One shaft joins everything that turns with a micro servo's horn, 200,000 a year. Heights from its lower end: a potentiometer with a 1.35 mm D-bore (flat 0.4 from the axis) up to 1.8 mm; a plastic journal of 1.4 mm bore from 2.0, its mouth, chamfered 0.3 mm at 45°, ending at 3.7, which also takes downward thrust; a gear with a 2.5 mm D-bore (flat 1.0 from the axis, facing the same way) from 7.6 to 9.85; a 3 mm bore ball bearing from there to 11.85; and a horn with a 23-tooth, module 0.15 socket from 13.05 to 14.6, held by an M1.6 × 3 screw. Gear wheels of 6.66 mm diameter turn 4.35 mm from its axis up to height 7.1, and at stall it carries 0.06 N m, with 9 N sideways at height 18.9 and 15 N at the journal.

The horn's teeth can come with the stock: drawn brass spline rod, C360, turned down for every other seat in one grip, so they all share an axis. That avoids cutting 23 tiny teeth on each shaft.

Between journal and gear it necks to 1.8 mm. A straight 2.5 mm shaft would run into the neighbouring wheels; this one clears them by 0.12. Bending there is about 15 N × 4.6 mm = 69 N mm, or 120 MPa, which brass takes.

The journal is 1.37 mm, with a cone above it that seats on the chamfered mouth. Below, the same diameter is 0.02 mm tight in the potentiometer, so the reading has no play. Both flats are milled in one set-up, which fixes the gear's angle to the sensor's. The top is tapped M1.6, 3 mm deep.

CAD program (CadQuery, mm):

```python
"""Output shaft. From below: key for the potentiometer, journal and thrust cone, D-seat for the gear, seat for the ball bearing, spline for the horn.

The part's z = 0 is its lower end. Constants ending in _Z are heights from the servo's flat bottom, where that end is at SHAFT_END_Z."""

import math
import cadquery as cq

WALL = 0.6
SEAM_BREAK = 0.08
COVER_SEAM_Z = 15
STACK_PLAY = 0.2  # along Z, for what lies between two mouldings
ENTRY, LEAD_IN = 0.3, 0.15  # chamfers on what goes together unseen, and on its thin-walled counterpart
TOWER_Z = 23.85
DECK_LOW_Z = 13.3
JOURNAL_BORE_D = 1.4
JOURNAL_Z = COVER_SEAM_Z
PRESSURE_ANGLE = 20
END_PLAY = STACK_PLAY / 2  # over each gear, each pin and the output's bearing
BEARING_BORE = 3
BEARING_W = 2
BEARING_SEAT_Z = TOWER_Z - WALL - BEARING_W
BEARING_Z = BEARING_SEAT_Z - END_PLAY
OUTPUT_GEAR_Z = 18.9
OUTPUT_BORE_D, OUTPUT_FLAT, BOND_PLAY = 2.5, 1, 0.02  # a D-seat, filled with retaining compound; its flat faces +X
SPLINE, SPLINE_ROOT_D = (0.15, 23, 0), 3.3
SHAFT_END_Z, SHAFT_TOP_Z = 11.3, 25.9
SPINDLE_D, JOURNAL_PLAY, TAP_DRILL_DEEP = 1.8, 0.03, 3.9  # the shaft runs down past the wheels to its journal
JOURNAL_D, POT_KEY_Z = JOURNAL_BORE_D - JOURNAL_PLAY, DECK_LOW_Z - END_PLAY
HORN_SCREW_D = 1.6
HORN_SCREW_PITCH = 0.35
HORN_TAP_DEEP = 3
SPLINE_PLAY = 0.02
POT_BORE_D, POT_FLAT = 1.35, 0.4  # one flat, on the side away from the tags when the wiper is in the middle of its track
POT_PRESS = JOURNAL_D - POT_BORE_D  # on the round and on the flat, so that the wiper follows without play


def tip_d(gear):
    module, teeth, shift = gear
    return module * (teeth + 2 + 2 * shift)


def polar(radius, degrees):
    return radius * math.cos(math.radians(degrees)), radius * math.sin(math.radians(degrees))


def teeth_plan(gear, backlash, root):
    """An involute spur gear's outline, with a tooth on +X."""
    module, teeth, shift = gear
    alpha = math.radians(PRESSURE_ANGLE)
    base_r, root_r, tip_r = module * teeth / 2 * math.cos(alpha), root / 2, tip_d(gear) / 2
    on_pitch = (math.pi / 2 + 2 * shift * math.tan(alpha) - backlash / module) / teeth

    def half(radius):
        roll = math.acos(min(base_r / radius, 1))
        return math.degrees(on_pitch + math.tan(alpha) - alpha - math.tan(roll) + roll)

    middle_r, pitch = (root_r + tip_r) / 2, 360 / teeth
    plan = cq.Workplane("XY").moveTo(*polar(root_r, -half(root_r)))
    for k in range(teeth):
        middle = k * pitch
        plan = (
            plan.threePointArc(polar(middle_r, middle - half(middle_r)), polar(tip_r, middle - half(tip_r)))
            .threePointArc(polar(tip_r, middle), polar(tip_r, middle + half(tip_r)))
            .threePointArc(polar(middle_r, middle + half(middle_r)), polar(root_r, middle + half(root_r)))
            .threePointArc(polar(root_r, middle + pitch / 2), polar(root_r, middle + pitch - half(root_r)))
        )
    return plan.close()


def shaft_steps():
    """The output shaft's diameter and height at each corner, from its lower end to the spline."""
    seat_d = OUTPUT_BORE_D - BOND_PLAY
    cone_z = JOURNAL_Z - ENTRY - JOURNAL_PLAY / 2
    steps = [(JOURNAL_D - 2 * ENTRY, SHAFT_END_Z), (JOURNAL_D, SHAFT_END_Z + ENTRY), (JOURNAL_D, cone_z), (SPINDLE_D, cone_z + (SPINDLE_D - JOURNAL_D) / 2),
             (SPINDLE_D, OUTPUT_GEAR_Z - ENTRY), (seat_d, OUTPUT_GEAR_Z - ENTRY + (seat_d - SPINDLE_D) / 2), (seat_d, BEARING_Z),
             (BEARING_BORE - 2 * SEAM_BREAK, BEARING_Z), (BEARING_BORE, BEARING_Z + SEAM_BREAK), (BEARING_BORE, BEARING_Z + BEARING_W)]
    return [(d, z - SHAFT_END_Z) for d, z in steps]


def shaft_flats():
    """The flats for the potentiometer and the gear, as distance from the axis and height of the shoulder. Both face +X, which clocks the gear to the potentiometer's track."""
    return [(POT_FLAT + POT_PRESS / 2, POT_KEY_Z - SHAFT_END_Z), (OUTPUT_FLAT - BOND_PLAY / 2, BEARING_Z - SHAFT_END_Z)]


def spline_plan():
    return teeth_plan(SPLINE, SPLINE_PLAY, SPLINE_ROOT_D)


spline_z, top = shaft_steps()[-1][1], SHAFT_TOP_Z - SHAFT_END_Z
blank_r = (tip_d(SPLINE) + 2 * SPLINE_PLAY) / 2
shaft = (
    cq.Workplane("XZ")
    .polyline([(0, 0), *[(d / 2, z) for d, z in shaft_steps()], (blank_r, spline_z), (blank_r, top - LEAD_IN), (blank_r - LEAD_IN, top), (0, top)])
    .close()
    .revolve(360, (0, 0), (0, 1))
    .intersect(spline_plan().extrude(top))
)
for flat, shoulder in shaft_flats():
    shaft = shaft.cut(
        cq.Workplane("XY").moveTo(flat, -blank_r).lineTo(blank_r, -blank_r).lineTo(blank_r, blank_r).lineTo(flat, blank_r).close().extrude(shoulder)
    )
shaft = (
    shaft.faces(">Z")
    .workplane(origin=(0, 0, top))
    .cboreHole(HORN_SCREW_D - HORN_SCREW_PITCH, HORN_SCREW_D, HORN_TAP_DEEP, TAP_DRILL_DEEP)
)

result = shaft
```
